- Guards cables under the deck of a battery cart, at two places with one and the same part.
- Place A: two battery leads, 9 mm each, pass beneath two cross members. Their outer faces are 384 mm apart.
- Place B: one 6 mm lamp cable passes beneath a single cross member, 55 mm wide, and must be kept from dropping onto a turning coupling. The coupling is 110 mm across; its axis lies 175 mm beyond the member's near face.
- The cross members' undersides are flat, and 234.5 mm above the coupling's axis.
- Cables are pulled in after painting and must not chafe at the ends.
- Grit and knocks from below. 120 a year.

Steel tube stands knocks and can be welded straight to the cross members, so no brackets are needed. I take S235 tube, 42 mm outside with a 2 mm wall, sawn square.

Place A sets the length. At 420 mm the tube covers the 384 mm and stands out beyond both members, so the cables never touch their edges. At place B the same length reaches 40 mm past the coupling's axis while hanging from one member, which is enough for a light cable. The tube's underside stays 234.5 - 42 - 55 = 137.5 mm above the coupling.

The 38 mm bore leaves the two 9 mm leads plenty of room to be pulled through with their ends on. Both ends are plain, ready for push-in rubber bushes, and masked when the frame is painted.

The model, in CadQuery:

```python
"""Short conduit."""

import cadquery as cq

CONDUIT_D, CONDUIT_WALL = 42, 2
SHORT_CONDUIT = 420

inside = CONDUIT_D - 2 * CONDUIT_WALL
outside = CONDUIT_D

result = cq.Workplane("XY").circle(outside / 2).circle(inside / 2).extrude(SHORT_CONDUIT)
```
